- Leads pilot gas (250 W, up to 50 mbar) from a control valve to a pilot burner.
- Datum: the tube's stop in the burner socket. Directions, looking out from the boiler: right, forward, up.
- The tube leaves the burner socket straight forward.
- Valve socket: the tube's stop is 48 mm left, 6 mm forward and 99 mm up; the tube leaves it straight down.
- Both sockets take 6 mm tube with an olive and an M10 × 1 nut. The tightened nut ends 24.2 mm from the tube's end and must draw back 8 mm.
- The boiler's front plate is 12 mm behind the datum; the casing is 80 mm or more in front.
- A user leaning on the knob with 100 N makes the valve dip slightly. The tube must follow.
- Air up to 80 °C. 20,000 a year.

The tube must join two directions and also give when the valve dips. A short direct link would be stiff, so the run swings 54 mm forward before it turns into the burner. It has three bends, of 45°, 90° and 90°, and a developed length of about 205 mm.

I use aluminium 3003 with a 1 mm wall: light, easy to bend and soft enough for an olive to grip. The 4 mm bore is ample, since 250 W is under 0.01 L/s and moves at about 0.6 m/s.

All bends have an 18 mm centreline radius, three diameters. The straight ends are 43.5 mm at the valve and 36 mm at the burner, so the nut can draw back 11.8 mm even at the shorter one. Only 12 mm is straight between the last two bends, which needs a narrow clamp in the bender.

The estimated limit is a 114 N push on the knob, a thin margin to be tested.

The model, in CadQuery:

```python
"""Pilot tube. The brief's datum, the tube's stop in the burner socket, is at (65, 14, 70); x is right, y forward, z up."""

import cadquery as cq

PLATE_T = 2
PILOT_X = 65
PILOT_Z = 70
PILOT_REAR = 26
PIPE_D, PIPE_WALL, PIPE_R = 6, 1, 18
SOCKET_DEEP = 11
SOCKET_L = 3
VALVE = cq.Vector(-56, 12, 155)
OUTLET_AT = (73, 8)
SOCKET_Y = PLATE_T + PILOT_REAR
PIPE_START = VALVE + cq.Vector(*OUTLET_AT, SOCKET_DEEP + SOCKET_L)
PIPE_RUN = [PIPE_START.toTuple(), (PIPE_START.x, PIPE_START.y, 118), (PIPE_START.x, 68, PILOT_Z), (PILOT_X, 68, PILOT_Z),
            (PILOT_X, SOCKET_Y - SOCKET_DEEP - SOCKET_L, PILOT_Z)]

path = cq.Wire.makePolygon(PIPE_RUN).fillet(PIPE_R)

result = (
    cq.Workplane("XY", origin=PIPE_RUN[0])
    .circle(PIPE_D / 2)
    .circle(PIPE_D / 2 - PIPE_WALL)
    .sweep(path)
)
```
